In a ladder hinge, a spring pushes a pawl into one of four notches. Once lifted, the pawl must stay out until the hinge is swung, then lock by itself in the next notch from either side. This part does that.

Datum: the pivot axis.

- It turns on an 18 mm collar, in a 3.72 mm gap between two discs of 44 mm radius.
- Notches: at 210, 137, 70 and 30 degrees, up to 7.9 mm wide at the rim.
- Pawl: nose 5.65 mm wide, at radius 37.5 when seated and 47 when lifted; it presses inward with up to 27 N.
- Centring spring: 6.5 mm across and 20 mm long, centred at radius 20, −42 degrees, lying across that radius. It gives about 3 N at the rim.
- Stops: a flange face along y = −10.8, and another 49.5 mm from the pivot, facing it from 250 degrees. Swing needed: at least 11 degrees either way.
- A guard hides everything within radius 49.
- 180,000 a year.

A flat part can be blanked and pierced in one stroke, so I use 3.42 mm C45, hardened to 42 HRC against wear. It leaves 0.3 mm of side play in the gap.

Four teeth stand at the notch angles and reach radius 46: 2 mm over the rim, 1 mm under the lifted pawl and 3 mm inside the guard. Each is 8 mm wide, so it bridges even the widest notch and can't hook in it. A seated pawl holds its tooth 10.4 degrees aside. When the pawl lifts, the spring brings the tooth back under it.

Both corners of a tooth have 45 degree ramps. An arriving pawl pushes the tooth aside against the weak spring. If the hinge is swung on past a notch, one of two horns meets a flange at 12.5 degrees, and the ramp then lifts the pawl over.

The hub is offset toward the spring's window, which leaves metal round it.

The model, in FreeCAD:

```python
"""Slider. A tooth springs under the lifted pawl and holds it out. Coming along the rim from either side, the pawl pushes it aside.

If the hinge is swung on past the notch, a horn stops the slider and the tooth's ramp lifts the pawl over."""

import FreeCAD as App
import Part
from FreeCAD import Vector
from math import hypot

STAND_OFF = 73  # the top hinges are folded so far
COLLAR_D = 18
PAWL_ANGLE = 210
FOLDED = 180
FOLDS = (0, STAND_OFF, 140, FOLDED)  # straight, stand-off or trestle, A-frame and stored, the last two
SLIDER_T, TOOTH_R, TOOTH_W = 3.42, 46, 8  # it fills the discs' gap but for 0.3, and a tooth bridges its notch
HUB_R, HUB_OFF = 24, 9.5  # the hub stands off toward the window
RAMP = 3  # at 45 degrees on both sides of a tooth, from under the rim to its top
HORNS, HORN_W = ((63, -25.2), (60, -58.2)), 6  # reach and angle
WINDOW_R, WINDOW_ANGLE, WINDOW_L = 20, -42, 20  # in slider and discs
COIL_D = 6.5
NOTCHES = [PAWL_ANGLE - fold for fold in FOLDS]

O, Z = Vector(0, 0, 0), Vector(0, 0, 1)
BOTTOM = -SLIDER_T / 2


def upright_edges(shape):
    return [e for e in shape.Edges if e.BoundBox.ZLength > SLIDER_T / 2]


side = [(0, TOOTH_W / 2), (TOOTH_R - RAMP, TOOTH_W / 2), (TOOTH_R, TOOTH_W / 2 - RAMP)]
outline = [(x, -y) for x, y in side] + side[::-1]
points = [Vector(x, y, BOTTOM) for x, y in outline]
tooth = Part.Face(Part.makePolygon(points + points[:1])).extrude(Z * SLIDER_T)

# turned so that the hub's seam lies inside a tooth
hub = Part.makeCylinder(HUB_R, SLIDER_T, Vector(-HUB_OFF, 0, BOTTOM)).rotated(O, Z, WINDOW_ANGLE + 180)
arms = [tooth.rotated(O, Z, angle) for angle in NOTCHES]
for reach, angle in HORNS:
    a = Vector(0, -HORN_W / 2, BOTTOM)
    b = Vector(reach, -HORN_W / 2, BOTTOM)
    tip = Vector(reach + HORN_W / 2, 0, BOTTOM)
    c = Vector(reach, HORN_W / 2, BOTTOM)
    d = Vector(0, HORN_W / 2, BOTTOM)
    curves = [Part.LineSegment(a, b), Part.Arc(b, tip, c), Part.LineSegment(c, d), Part.LineSegment(d, a)]
    horn = Part.Face(Part.Wire([curve.toShape() for curve in curves])).extrude(Z * SLIDER_T)
    arms.append(horn.rotated(O, Z, angle))
part = hub.multiFuse(arms).removeSplitter()
corners = [e for e in upright_edges(part) if hypot(e.CenterOfMass.x, e.CenterOfMass.y) < TOOTH_R + 1]
part = part.makeFillet(1.5, corners)

collar = Part.makeCylinder(COLLAR_D / 2 + 0.1, 2 * SLIDER_T, Vector(0, 0, -SLIDER_T))
window = Part.makeBox(
    COIL_D + 4, WINDOW_L, 2 * SLIDER_T, Vector(WINDOW_R - (COIL_D + 4) / 2, -WINDOW_L / 2, -SLIDER_T)
)
window = window.makeFillet(0.5, upright_edges(window)).rotated(O, Z, WINDOW_ANGLE)

result = part.cut(collar).cut(window)
Part.show(result)
```
